A drone motor's spinning bell needs a shaft that centres it in two bearings and holds it down against propeller thrust. Depths run downwards from the bell's top face. The bell is of A380 cast aluminium, and its 36 mm hub has a 15 mm bore through to 9 mm, chamfered to 15.8 mm at the top; two 15 × 28 × 7 mm bearings follow at 9 to 16 and 22 to 29 mm, with a spacer between them. The propeller hub bolts directly to the bell's top face and has a 19.05 mm bore to be centred. Thrust pulls up with as much as 115 N at 3,300 rpm, in rain and fertiliser dust. The yearly need is 32,000.

Since the propeller is bolted to the bell, the shaft carries thrust and tilt but no drive torque, and free-cutting 303 stainless is strong enough and resists rust. It is turned from bar in one chucking, so bearing seats, press seat and flange share one axis.

A 19 mm flange, 2 mm thick, rests on the bell and takes the thrust: 115 N on the 87 mm² outside the chamfer is 1.3 MPa. The flange also centres the propeller hub. Below it the shaft is 15.02 mm for a press fit in the bell, then 15 mm through the bearings. That press is light for the bell's sake: 0.02 mm of interference stresses its aluminium to about 100 MPa at the bore, while 0.06 mm would give about 300 MPa, and it yields at 160 MPa. The shaft ends 28.8 mm down, 0.2 mm short of the lower bearing's face, so a screw and washer in its M6 thread clamp the bearing's inner ring and not the shaft's end.

CAD program (FreeCAD, mm):

```python
"""Motor shaft. Z runs up from the motor's mounting face; the bell's top face is at Z = 27."""

import FreeCAD as App
import Part
from FreeCAD import Vector

UP = Vector(0, 0, 1)
BEARING_BORE = 15
BEARING_W = 7
BEARING_Z = (-2, 11)
BELL_TOP = 27
SHAFT_FLANGE_D, SHAFT_FLANGE_T, SHAFT_END, SHAFT_PRESS = 19, 2, -1.8, 0.02


def turned(profile, at=Vector(0, 0, 0)):
    points = [at + Vector(r, 0, z) for r, z in profile]
    face = Part.Face(Part.makePolygon(points + points[:1]))
    return face.revolve(at, UP, 360)


def tapped_hole(at, d, depth, tap, pitch):
    core = (d - pitch) / 2
    return turned([(0, 0), (d / 2, 0), (d / 2, tap), (core, tap), (core, depth - 0.6 * core), (0, depth)], at)


BASE_TOP = BEARING_Z[1] + BEARING_W
SHAFT_HOLE = tapped_hole(Vector(0, 0, SHAFT_END), d=6, depth=17, tap=13, pitch=1.0)
SHAFT_PROFILE = [
    (BEARING_BORE / 2 - 0.5, SHAFT_END),
    (BEARING_BORE / 2, SHAFT_END + 0.5),
    (BEARING_BORE / 2, BASE_TOP),
    ((BEARING_BORE + SHAFT_PRESS) / 2, BASE_TOP + 0.5),
    ((BEARING_BORE + SHAFT_PRESS) / 2, BELL_TOP),
    (SHAFT_FLANGE_D / 2, BELL_TOP),
    (SHAFT_FLANGE_D / 2, BELL_TOP + SHAFT_FLANGE_T),
]

shaft = turned([(0, SHAFT_END), *SHAFT_PROFILE, (0, BELL_TOP + SHAFT_FLANGE_T)])
shaft = shaft.cut(SHAFT_HOLE)

result = shaft
Part.show(result)
```
